Wanted: the axle that joins two wheels of an overhead carriage, which rolls back and forth by 830 mm at 195 mm/s. A rack drives the carriage, so the wheels only roll. Positions are from the axle's middle.

- Two bought pillow blocks, bore 25 mm, centred at ±525 mm; their inserts lock with set screws.
- Two wheels, bore 25.04 mm, from ±548 to ±612 mm, each held by one M8 set screw in its hub. The axle turns with them.
- Wheel radius 50 mm; load acts at ±595 mm.
- Worst wheel: 1.7 kN down, with 1.0 kN sideways at the tread.
- Frame posts stand at ±625 mm.
- Warm, moist air over cleaning baths.
- 48 a year.

Bearings and wheels both lock with set screws and have a 25 mm bore, so a plain bright bar does the job, sawn to 1,224 mm, with no steps, keyways or threads. It is planned in 304, which is too weak in fatigue and must change, as the sums below show. The wheels transmit no drive torque, so keys would add work for nothing.

The bar overhangs its bearing by 595 - 525 = 70 mm. The wheel load gives 1.7 x 70 = 119 N m and the side force 1.0 x 50 = 50 N m. Together, 169 N m on a 25 mm bar (section modulus 1,534 mm³) makes 110 MPa. That is about half of the 205 MPa at which annealed 304 yields. But the axle turns under its load, so the stress reverses at every turn, and fatigue sets the margin. A smooth 304 bar of this size and finish stands about 195 MPa of that without end; the set screws' marks and fretting in the bearings roughly halve it, to some 98 MPa. The wheel load alone makes 119,000 / 1,534 = 78 MPa, which the bar stands with about a quarter in hand. But the 110 MPa with the side force is above that limit, and nothing in the brief makes that force rare, so a 304 axle can crack in time. The bar must be 17-4PH stainless steel in condition H1150, of the same size. With a tensile strength of 930 MPa it stands about 300 MPa smooth and 150 MPa when halved, about a third more than the 110 MPa.

The ends finish flush with the wheels at ±612 mm, 13 mm clear of the posts. Stainless steel needs no plating that the set screws would break.

The model, in FreeCAD:

```python
"""Axle."""

import FreeCAD as App
import Part
from FreeCAD import Vector

TUBE = 50
RAIL_Y = 600
AXLE_D = 25
Y = Vector(0, 1, 0)
HALF = TUBE / 2

WHEEL = dict(tread=36)
GROOVE_PLAY = 1
WHEEL_Y = RAIL_Y - HALF + GROOVE_PLAY  # where the tread starts

axle = Part.makeCylinder(
    AXLE_D / 2,
    2 * (WHEEL_Y + WHEEL["tread"]),
    Vector(0, -WHEEL_Y - WHEEL["tread"], 0),
    Y,
)

result = axle
Part.show(result)
```
